The vertical unit of a bench robot consists of a guide housing in front and a motor box behind. This part closes both at the top and holds the box to the housing.

Datum: middle of the housing's back face, at its upper end; y back; mm.

- Housing: 100 wide, y -48 to 0, M4 threads at x ±43, y -30 and -7.
- Box: 100 wide, y 0 to 74, M4 threads at x ±43, y 7 and 67. It has no other fixing.
- A front cover runs past this part, its inner face at y -62.5 between x ±26.5, sloping back to y -57 at x ±38; its edges end at x ±41.5. It fixes with M3 screws along y at x ±15, 5 above the datum.
- Pulleys turn up to 4 below the datum.
- Box, cable chain and leads weigh about 1 kg and accelerate at 6 m/s².
- Dust and fingers must stay out. Quantity: 300 a year.

Because the box hangs from this part alone, one plate spans both bodies. Four M4 screws enter the housing and four the box. Their pattern reaches from y -30 to 67, against a side force of only 1 × 6 = 6 N plus the weight.

The thickness comes from the front edge. The cover's M3 screws enter it at mid-height, and 10 mm leaves 3.5 mm of metal above and below each thread. It also gives the countersunk heads full depth, so the top is flat.

The plate is milled from 6061. Its outline follows the housing and box at 100 mm wide, then narrows forward to y -62.5, where the cover lies against it. The underside is plain, as the pulleys stay 4 mm below. With no opening in it, nothing falls into the belt. The edge threads are made in a jig after the outline.

CAD program (CadQuery, mm):

```python
"""Z top plate."""

import cadquery as cq


def pm(half, about=0):
    return about - half, about + half


def grid(us, vs):
    return [(u, v) for u in us for v in vs]


PITCH = {2: 0.4, 3: 0.5, 4: 0.7, 5: 0.8, 6: 1, 8: 1.25}
CLEAR = {2: 2.4, 3: 3.4, 4: 4.5, 5: 5.5, 6: 6.6, 8: 9}
Z_W = 100
Z_DEEP = 48
Z_END_T = 10
Z_PORTS = grid(pm(43), (-30, -7))
Z_COVER_FRONT, Z_COVER_WALL, Z_COVER_SCREW = -65, 2.5, pm(15)
BOX_DEEP = 74
BOX_PORTS = grid(pm(43), (7, 67))


def both_sides(points):
    return points + [(-x, y) for x, y in reversed(points)]


def tap(body, plane, points, m, depth):
    """A blind thread, drilled three pitches deeper."""
    body = body.copyWorkplane(plane).pushPoints(points).hole(m, depth)
    return body.copyWorkplane(plane).pushPoints(points).hole(m - PITCH[m], depth + 3 * PITCH[m])


def countersink(body, plane, points, m):
    return (
        body.copyWorkplane(plane)
        .pushPoints(points)
        .cskHole(CLEAR[m], 2.24 * m, 90)  # ISO 10642 head
    )


def z_end_outline(back):
    return both_sides([(Z_W / 2, back), (Z_W / 2, -Z_DEEP), (37, -56.8), (25, Z_COVER_FRONT + Z_COVER_WALL)])


plate = (
    cq.Workplane("XY")
    .polyline(z_end_outline(BOX_DEEP))
    .close()
    .extrude(Z_END_T)
    .edges("|Z and (<X or >X)")
    .fillet(2)
)

top = cq.Workplane("XY", origin=(0, 0, Z_END_T))
plate = countersink(plate, top, Z_PORTS + BOX_PORTS, 4)

front = cq.Workplane("XZ", origin=(0, Z_COVER_FRONT + Z_COVER_WALL, 0))
plate = tap(plate, front, grid(Z_COVER_SCREW, [Z_END_T / 2]), 3, 7)

result = plate
```
